A steered wheel's axle enters its fork from below, through an open slot in each fork leg. Something must close each slot so that the wheel cannot drop out when the machine is lifted. 240 a year.

Datum: the axle's centre.

- Each leg is 8 mm thick. Its slot is 16.2 mm wide and open at the leg's lower edge, 26 mm below the axle.
- In the slot the axle is 16 mm in diameter. On both sides of the leg it is 20 mm, with 8.75 mm between those shoulders.
- The leg's lower edge has tapped M4 holes 40 mm ahead of and behind the axle.
- In use the axle presses upward into the leg. The closure carries only the hanging wheel, about 5 kg, with shocks to some 250 N.
- Stay within 100 mm below the axle. Mud, water and stones. It must come off for a tyre change.

The load is small, but the part has to reach the axle inside a groove only 8.75 mm wide. I cut it from 8 mm plate, the same thickness as the leg, so it slips between the shoulders and lies flush with the leg.

It is a T turned upside down. The tongue is 15.6 mm wide, 0.3 mm a side less than the slot, and rises to 8 mm below the axle's centre, where it meets the underside of the 16 mm neck. The slot's round end has a radius of 8.1 mm, so the loaded axle sits 0.1 mm higher and can drop by no more than that. The bar of the T is 112 mm long and 16 mm high and bears against the leg's lower edge.

Two 4.5 mm holes are drilled up through the bar, 40 mm each side, for the M4 screws. They leave 1.75 mm of metal at each face, enough for about 125 N a screw. The lower corners are rounded. S355 is zinc plated, as paint would fill the small clearance and be scraped off at each wheel change.

The model, in CadQuery:

```python
"""Axle keeper. Origin on the axle's centre line, in one face of the plate; x points forward, y up."""

import cadquery as cq

TYRE_R = 180
AXLE_Z = TYRE_R
FORK_T = 8
FORK_LOW = 154
KEEPER_H, KEEPER_SCREW = 16, 40
REAR_AXLE_END_D = 16
CLEAR = {3: 3.4, 4: 4.5, 5: 5.5, 6: 6.6, 8: 9, 10: 11, 12: 12.5, 16: 16.5}
SIDES = (-1, 1)  # behind and ahead of the axle


top, tongue = FORK_LOW - AXLE_Z, REAR_AXLE_END_D / 2 - 0.2
half = [(tongue, -REAR_AXLE_END_D / 2), (tongue, top), (56, top), (52, top - KEEPER_H)]
screws = (
    cq.Workplane("XZ", origin=(0, top, FORK_T / 2))
    .pushPoints([(s * KEEPER_SCREW, 0) for s in SIDES])
    .circle(CLEAR[4] / 2)
    .extrude(1.5 * KEEPER_H, both=True)
)
keeper = (
    cq.Workplane("XY")
    .polyline([*half, *[(-x, y) for x, y in half[::-1]]])
    .close()
    .extrude(FORK_T)
    .edges("|Z")
    .edges("<Y")
    .fillet(4)
    .cut(screws)
)

result = keeper
```
